A pipette's Ø1.32 mm ground steel piston slides through a fixed seal with up to 20 mm of travel, some 1,000 times a day. Design the piece that rubs on it. Heights are from the rim of the nozzle's seal pocket.
- The pocket is Ø4.5 mm and 2.8 mm deep. Its top 0.8 mm flares at 30°. The air passage in its floor is Ø2.7 mm.
- Above the rim the nozzle's bore is Ø6.1 mm.
- A bought FKM O-ring, 2.2 × 1.5 mm, goes into the pocket too. It must close the path along the nozzle's wall and keep this piece tight on the piston as it wears.
- A sprung flat part, resting at 0.8 mm, holds the piece down with 4 to 7 N.
- The thumb feels the drag, so it should stay near 1.3 N.
- Users remove it for washing, re-grease it and push the piston back in from above.
- 10,000 a year, for indoor use.

Rubber sliding on so thin a piston would grip and wear: 1,000 × 2 × 20 mm is up to 40 m a day. So PTFE does the rubbing and the O-ring only presses.

The piece is a thin sleeve under a flange. Its land is bored Ø1.30 mm, nominally 0.02 mm tight on the piston, and is 2.1 mm long. Above that the bore opens to Ø1.4 mm, which limits the rubbing length, and then to a Ø1.9 mm mouth that leads the piston in.

Round the land the sleeve is Ø2.25 mm, a wall of 0.475 mm, thin enough for the O-ring to press inward. The ring has (4.5 − 2.25)/2 = 1.125 mm of room, a squeeze of 25%.

The Ø5.9 × 0.8 mm flange rests on the pocket's rim and takes the spring. The sleeve stops 0.1 mm short of the floor's level and, at Ø2.25 mm, stands over the Ø2.7 mm air passage. It has nothing to land on, so the flange always seats.

It is turned from PTFE rod in one chucking, which keeps bore and outside concentric. The drag is still to be tested.

CAD program (CadQuery, mm):

```python
"""Seal ring."""

import cadquery as cq

GLAND_D = 4.5
GLAND_H = 2.8
GLAND_LEAD = 0.8
SEAL_D, SEAL_L, SEAL_SPIGOT, SEAL_FLANGE, SEAL_T, SEAL_EDGE = 2.25, GLAND_H - 0.1, GLAND_D - 0.2, 5.9, 0.8, 0.15
LAND_D, LAND_L, SEAL_BORE, SEAL_MOUTH = 1.3, SEAL_L - GLAND_LEAD + 0.2, 1.4, 1.9

# A thin sleeve, which the O-ring right over its land presses on the piston. The ring is put on first, and the two go into the gland together
r = SEAL_D / 2
result = (
    cq.Workplane("XZ")
    .polyline([
        (LAND_D / 2, -SEAL_L),
        (r - SEAL_EDGE, -SEAL_L),
        (r, 2 * SEAL_EDGE - SEAL_L),
        (r, -GLAND_LEAD),
        (SEAL_SPIGOT / 2, -GLAND_LEAD),
        (SEAL_SPIGOT / 2, 0),
        (SEAL_FLANGE / 2, 0),
        (SEAL_FLANGE / 2, SEAL_T),
        (SEAL_MOUTH / 2, SEAL_T),
        (SEAL_BORE / 2, SEAL_T - 0.4),
        (SEAL_BORE / 2, LAND_L - SEAL_L + 0.03),
        (LAND_D / 2, LAND_L - SEAL_L),
    ])
    .close()
    .revolve(360, (0, 0, 0), (0, 1, 0))
)
```
